Design the shaft of a wheel motor. It carries the magnet rotor between two bearings, a brake on one end and a gearbox's sun gear on the other. Zero is the brake-side face of the first bearing; plus is toward the gearbox.

- Bearings 6900, 10 × 22 × 6, at 0 to 6 and 33 to 39, preloaded toward each other by a wave washer.
- Rotor: bore 13.04, from 9 to 30, bonded.
- Brake hub: bore 8 with a flat 3.5 from the axis, from -13 to -5.5.
- Sun gear: same bore and flat, from 43.5 to 55.5. The planet carrier turns just behind it, at 55.7.
- Encoder magnet, 6 across: its back is bonded to the shaft's end at -18.5.

Torque is 0.64 N m, with peaks of 1.3; the brake holds 0.6. It runs at 3,000 rpm in a closed housing. 400 a year.

This is a stepped bar, so it is turned from 42CrMo4, the flats are milled and the bearing seats ground. It is blackened against rust.

The middle is 13 mm thick from 6 to 33. It fills the rotor's bore but for 0.02 mm a side of glue, and its two ends are the shoulders that the preloaded bearings press against. The seats are 8 µm over 10 mm, a light press fit.

Both ends are 8 mm thick, so bearings and hubs slide on from outside. The gearbox end stops at 53, which leaves 2.7 mm to the carrier and 9.5 mm of shaft in the sun gear. There the flat, 3.9 mm wide, carries the peak: 3 × 1,300 / (9.5 × 1.94²) = 109 MPa at its edge, which this steel bears easily. Torsion in the ends, taken on the 7.5 mm left at the flat, is only 16 MPa. The brake end is cut square at -18.5 for the magnet.

The part in CadQuery (millimetres):

```python
"""Rotor shaft, along z. The brief's zero, the brake-side face of the first bearing, lies at z = 71 here; plus is toward the gearbox in both."""

import cadquery as cq

K5 = 0.008  # a ground bearing seat is so much over the ring's bore
ROTOR_SHAFT = [(0, 52.5), (8, 52.5, 0.5), (8, 71), (10 + K5, 71, 0.3), (10 + K5, 77), (13, 77, 0.3), (13, 104, 0.3), (10 + K5, 104), (10 + K5, 110, 0.3), (8, 110), (8, 124, 0.5), (0, 124)]
ROTOR_FLAT, ROTOR_FLATS = 3.5, ((52.5, 66), (112, 124))


def broken(profile):
    """A turned profile as (radius, z), with its chamfers drawn out."""
    corners, out = [cq.Vector(p[0] / 2, p[1]) for p in profile], []
    for k, (corner, given) in enumerate(zip(corners, profile)):
        ways = (corners[k - 1], corners[(k + 1) % len(corners)]) if len(given) > 2 else ()
        out += [corner + (other - corner).normalized() * given[2] for other in ways] or [corner]
    return [(p.x, p.y) for p in out]


def make_rotor_shaft():
    shaft = cq.Workplane("XZ").polyline(broken(ROTOR_SHAFT)).close().revolve(360, (0, 0, 0), (0, 1, 0))
    for low, high in ROTOR_FLATS:
        shaft = shaft.cut(
            cq.Workplane("XY", origin=(ROTOR_FLAT, -5, low)).box(5 - ROTOR_FLAT, 10, high - low, centered=False)
        )
    return shaft


result = make_rotor_shaft()
```
